- A caster fork under the front of a floor robot swivels about this upright pin, and hangs from it when the robot is picked up.
- Heights above the floor: the acetal fork has a bore of 3.94 mm from 21 to 29 mm, in which the pin must stay fast.
- The chassis has a moulded socket from 29 to 39 mm. Its bore is 4.14 mm at the bottom and 4.35 mm at the top, and its upper face is open for assembly from above.
- The fork's top takes the robot's weight on the socket's lower face, and must turn freely there.
- Worst load: 35 N level, at 10 mm above the floor, when the robot drives against a threshold.
- Wet floors and grit.
- One per robot, 30,000 a year.

The level push bends the pin where it leaves the chassis: 35 × 19 = 665 N mm. A 4 mm steel pin sees 665 / 6.3 = 106 MPa, well within what headed C10C bears. A pin of that size in unfilled plastic would not hold it.

Cold heading forms shank and head from wire without chips, which suits 30,000 a year. The head is 7 mm across and 1.5 mm thick, wide enough to rest on the socket's rim and carry the hanging fork.

The shank is 18 mm long under the head. From the lower end of the fork's bore to the socket's rim is also 18 mm, so a pin pressed in flush would pinch the fork, and nothing in pin or fork stops it sooner. The anvil under the fork therefore needs a pip 3 mm across and 0.2 mm high, which enters the bore and stops the pin; the model still lacks the anvil and its pip. That leaves 0.2 mm between head and socket, so the fork swivels without pinching. The lower end is 0.06 mm larger than the fork's bore even before it is knurled, so it stays fast; a short taper leads it in. The knurl covers the lowest 7 mm only, and measures 4.05 to 4.10 mm over the plated crests, so it passes down through the socket's 4.14 mm bore with at least 0.04 mm to spare. A common knurl raises the shank to about 4.2 mm, and would score that bore on its way. The program draws the knurl as a plain band of its largest size. The part in the socket stays smooth. Zinc plating keeps off rust from wet floors.

The part in build123d (millimetres):

```python
"""Caster stem. The knurl where it is pressed into the fork is drawn as a plain band over its crests."""

import math
from build123d import *

WALL = 2.0
FORK_TOP = 23
STEM_TOP = 39
KNURL_D = 4.1  # over the plated crests, +0 -0.05: it must pass the socket's 4.14 mm bore
KNURL_L = 7  # from the lower end


def upward(face):
    return face if face.normal_at().Z > 0 else -face


def outline(points, radius=0.0):
    """A polygon with rounded corners; a third number in a point is that corner's own radius."""
    corners = []
    for k, point in enumerate(points):
        here, r = Vector(*point[:2]), point[2] if len(point) > 2 else radius
        back, on = ((Vector(*points[(k + n) % len(points)][:2]) - here).normalized() for n in (-1, 1))
        half = math.radians(back.get_angle(on)) / 2
        reach = r / math.tan(half)
        corners.append((here + back * reach, here + (back + on).normalized() * (r / math.sin(half) - r), here + on * reach))
    edges = []
    for (a, b, c), following in zip(corners, corners[1:] + corners[:1]):
        if (a - c).length > 1e-6:
            edges.append(Edge.make_three_point_arc(a, b, c))
        if (following[0] - c).length > 1e-6:
            edges.append(Edge.make_line(c, following[0]))
    return upward(Face(Wire(edges)))


def turned(profile, at=(0, 0), on=Plane.XY):
    """The profile (r, z, corner radius) revolved about an upright axis of a plane; its seam lies at +y."""
    with BuildPart() as ring:
        revolve(Plane.YZ * outline(profile), Axis.Z)
    return on.location * Pos(*at) * ring.part.solid()


def stem_profile():
    low = FORK_TOP - WALL + 0.2
    return [(0, low), (1.7, low), (KNURL_D / 2, low + 0.6), (KNURL_D / 2, low + KNURL_L), (2, low + KNURL_L), (2, STEM_TOP + 0.2), (3.5, STEM_TOP + 0.2), (3.5, STEM_TOP + 1.4), (3.2, STEM_TOP + 1.7), (0, STEM_TOP + 1.7)]


with BuildPart() as stem:
    add(turned(stem_profile()))

result = stem.part
```
